Wires and air hoses run through the middle of a robot joint, inside a steel motor shaft that spins at up to 2,900 rpm. Something must keep them off it. The shaft's bore is 33 mm and reaches from 5.5 to 93 mm behind the joint's output face. At each end a part that doesn't spin with the shaft offers a round pocket 32.3 mm across: one runs from 2.5 to 5, the other from 93.5 to 96. Behind each pocket's end wall the way out narrows to a rounded mouth of 29 mm. The two ends turn slowly against each other, up to 180° each way. The space is dry, the wires are greased, and 1,200 joints a year need the part.

A plain tube does this, so I saw it from extruded acetal. It slides well against wires and pockets, and can turn with either end.

The outside is 32 mm. That leaves 0.15 mm a side in the pockets and 0.5 mm to the spinning bore. The wall is 1.5 mm, which makes the inside 29 mm, flush with the mouths, so no cable room is lost. But the play in the pockets lets a sawn edge stand up to 0.15 mm proud of a mouth, where wires can rub on it. The model leaves these edges sharp: both inner ones must be broken by 0.3 mm after sawing.

The pockets' end walls are 93.5 mm apart. I cut the tube to 92.7 mm, so it has 0.8 mm of end play for the saw's tolerance and for warming. Pushed fully to one side, it still sits 1.7 mm deep in the other pocket.

The model, in OpenSCAD:

```openscad
// Large cable tube. It lies dry between the seal plate and the rear cap, and keeps the wires off the shaft.

$fn = 96;

SPIGOT = 1.5;
WALL_T = 3.5;
SEAL_W = 4;
END_TURNS = 3.5;
WINDING_GAP = 1.5;
CAP_DEPTH = 12;
CAP_T = 1.5;
TUBE_WALL = 1.5;
TUBE_GAP = 0.5;
TUBE_END_PLAY = 0.8;
TUBE_SEAT = 2.5;
TUBE_MOUTH = 2.5;

gear_l = 33;
motor_l = 24;
brake_l = 20;
shaft_bore = 33;
collar_l = 8;
wave_m = 4;

tube_d = shaft_bore - 2 * TUBE_GAP;
tube_bore = tube_d - 2 * TUBE_WALL;
hub_z = gear_l - 5;
wave_z = hub_z - 1 - collar_l;
nose_seal_z = min(wave_z - wave_m - 3.5 - SEAL_W, TUBE_SEAT + TUBE_MOUTH);
mouth_z = nose_seal_z - TUBE_SEAT - TUBE_MOUTH;
stack_z = gear_l + WALL_T + WINDING_GAP + END_TURNS;
stack_end = stack_z + motor_l - 2 * END_TURNS;
brake_z = stack_end + END_TURNS + WINDING_GAP + SPIGOT;
encoder_z = brake_z + brake_l;
length = encoder_z + CAP_DEPTH + CAP_T;

eps = 0.01;

module disc(diameter, z0, z1) {
    translate([0, 0, z0])
        cylinder(d = diameter, h = z1 - z0);
}

module make_ring(bore, outside, z0, z1) {
    difference() {
        disc(outside, z0, z1);
        disc(bore, z0 - eps, z1 + eps);
    }
}

make_ring(tube_bore, tube_d, mouth_z + TUBE_MOUTH, length - TUBE_MOUTH - TUBE_END_PLAY);
```
